Design the rear end of an electric cylinder, which holds the ball screw's bearings. Datum: its lower face, on the axis, mm.

- Below: a plate with a 70 bore, 6.6 holes at (±39, ±20) and a 4 mm air hole at (−43, 0), which must reach the barrel.
- Above, from 71: a 95 square barrel with corner radius 8, an 81 register 8 deep, and M10 threads 23 deep at (±36, ±36). A keyway 12.3 wide runs along its 80 bore and reaches out to x = −44.5; the air hole opens into it.
- Two bearings, 47 outside and 14 wide, from 65 to 93. An M54 × 1.5 ring, 8 thick, clamps them from above.
- Below the bearings turn a 32 mm nut and a 40 mm coupling.
- A rubber-like buffer ring, 75 × 65 × 40, stands at 78 and must stay centred. Fully squeezed, it lets the piston's screws down to 101.

The screw thrusts with 5.4 kN; the buffer takes 23 kN. 240 a year.

Everything that must run true is round and on one axis, so this is a turned part. It starts as sawn 95 mm square extrusion in 6061-T6, which already has the barrel's outline.

The bearings sit in a 47 mm bore against a shoulder open to 42. That ring has 350 mm², so the peak thrust presses on it with 15 MPa, little for aluminium. Below it the bore widens to 50 and clears the coupling by 5 all round.

Above the barrel's joint a 60 mm boss carries the bearings up inside the buffer, which shortens the leg. It ends at 101, the lowest point the piston's screws reach. A low cone, 64.8 at its foot, centres the buffer's 65 bore.

Spigots of 69.96 and 80.92 locate plate and barrel. Four M10 screws pass through from below, heads sunk by 11 so that the plate lies flat over them. The 4 mm air hole is drilled the full length.

CAD program (build123d, mm):

```python
"""Bearing housing."""

from build123d import *

PITCH = {3: 0.5, 4: 0.7, 5: 0.8, 6: 1, 8: 1.25, 10: 1.5}
CORE = {3: 2.5, 4: 3.3, 5: 4.2, 6: 5, 8: 6.8, 10: 8.5}
CLEAR = {3: 3.4, 4: 4.5, 5: 5.5, 6: 6.6, 8: 9, 10: 11}
COUNTERBORE = {4: (8, 4.5), 6: (11, 6.5), 8: (14, 8.5), 10: (17, 11)}  # across, deep
LEAD_IN = 0.5
FIT = 0.04
REGISTER_FIT = 0.08
RACE_D = 47
RING_M = 54
CAGE_T = 14
HEAD_Z = 244
BARREL_W, BARREL_R = 95, 8
HOUSING_L = 71
HOUSING_Z = HEAD_Z + CAGE_T
BARREL_Z = HOUSING_Z + HOUSING_L
PORT_SQUARE = 72
PORT_M = 10
REGISTER_D, REGISTER_H = 81, 8
VENT_D, VENT_X = 4, -43  # the barrel breathes from its keyway through housing and head plate
HEAD_SCREW_X, HEAD_SCREW_Y, HEAD_M, HEAD_TAP = 78, 40, 6, 14.5
PILOT_D = 70
PILOT_H = 3
CAVITY_D, ABUTMENT_D, ABUTMENT_L = 50, 42, 7
THRUST_Z, THRUST_W, RETAINER_T = 323, 14, 8
RETAINER_Z = THRUST_Z + 2 * THRUST_W
BUFFER_BORE = 65
BUFFER_BOSS_D = 60  # boss and bore guide the buffer, which fills 92 % of the room between them at most
REAR_BUFFER_Z = BARREL_Z + REGISTER_H - 1


def rectangle(width, depth):
    return [(x * width / 2, y * depth / 2) for x, y in ((1, 1), (-1, 1), (-1, -1), (1, -1))]


def flat(point):
    return point.X, point.Y


PORT_HOLES = rectangle(PORT_SQUARE, PORT_SQUARE)
HEAD_HOLES = rectangle(HEAD_SCREW_X, HEAD_SCREW_Y)
BELOW = (Align.CENTER, Align.CENTER, Align.MAX)


def outline(corners):
    """(radius, z) round a half section whose corners are (diameter, z) or (diameter, z, chamfer)."""
    points = [Vector(corner[0] / 2, corner[1]) for corner in corners]
    result = []
    for k, corner in enumerate(corners):
        if len(corner) == 2:
            result.append(points[k])
        else:
            result += [points[k] + (points[(k + step) % len(points)] - points[k]).normalized() * corner[2] for step in (-1, 1)]
    return [flat(p) for p in result]


def half_section(corners):
    with BuildSketch(Plane.XZ) as sketch:
        Polygon(*outline(corners), align=None)
    return sketch.sketch


def underside(z):
    return Plane((0, 0, z), (1, 0, 0), (0, 0, -1))


def hole(diameter, depth):
    Cylinder(diameter / 2, depth, align=BELOW, mode=Mode.SUBTRACT)


def core_depth(size, depth):
    return depth + 2 * PITCH[size]


def tapped(size, depth):
    hole(size, depth)
    hole(CORE[size], core_depth(size, depth))


def counterbored(size, through):
    hole(CLEAR[size], through)
    hole(*COUNTERBORE[size])


SQUARE_CORNERS_D = 130  # a circle just outside the barrel's corners


def barrel_square(start, length):
    with BuildPart() as part:
        with BuildSketch(Plane.XY.offset(start)):
            RectangleRounded(BARREL_W, BARREL_W, BARREL_R)
        extrude(amount=length)
    return part.part


def buffer_boss(seat, way):
    """From a buffer's seat to its boss, over the low cone that centres it. way: where along z the buffer stands."""
    foot = BUFFER_BORE - 0.2
    return [(foot, seat), (foot, seat + way), (BUFFER_BOSS_D, seat + way * (1 + (foot - BUFFER_BOSS_D) / 2))]


HOUSING_TOP = RETAINER_Z + RETAINER_T - HOUSING_Z
HOUSING = [(PILOT_D - FIT, -PILOT_H, LEAD_IN), (PILOT_D - FIT, 0), (SQUARE_CORNERS_D, 0), (SQUARE_CORNERS_D, HOUSING_L),
           (REGISTER_D - REGISTER_FIT, HOUSING_L), (REGISTER_D - REGISTER_FIT, REAR_BUFFER_Z - HOUSING_Z, LEAD_IN),
           *buffer_boss(REAR_BUFFER_Z - HOUSING_Z, 1), (BUFFER_BOSS_D, HOUSING_TOP, LEAD_IN),
           (RING_M, HOUSING_TOP), (RING_M, RETAINER_Z - HOUSING_Z), (RACE_D, RETAINER_Z - HOUSING_Z, LEAD_IN), (RACE_D, THRUST_Z - HOUSING_Z),
           (ABUTMENT_D, THRUST_Z - HOUSING_Z), (ABUTMENT_D, THRUST_Z - HOUSING_Z - ABUTMENT_L),
           (CAVITY_D, THRUST_Z - HOUSING_Z - ABUTMENT_L), (CAVITY_D, -PILOT_H, LEAD_IN)]  # inside and spigots

with BuildPart() as part:
    revolve(half_section(HOUSING), Axis.Z)
    add(barrel_square(-PILOT_H, HOUSING_TOP + PILOT_H), mode=Mode.INTERSECT)
    with Locations(underside(0)):
        with Locations(*PORT_HOLES):
            counterbored(PORT_M, HOUSING_L)
        with Locations(*HEAD_HOLES):
            tapped(HEAD_M, HEAD_TAP)
        with Locations((VENT_X, 0)):
            hole(VENT_D, HOUSING_L)

result = part.part
```
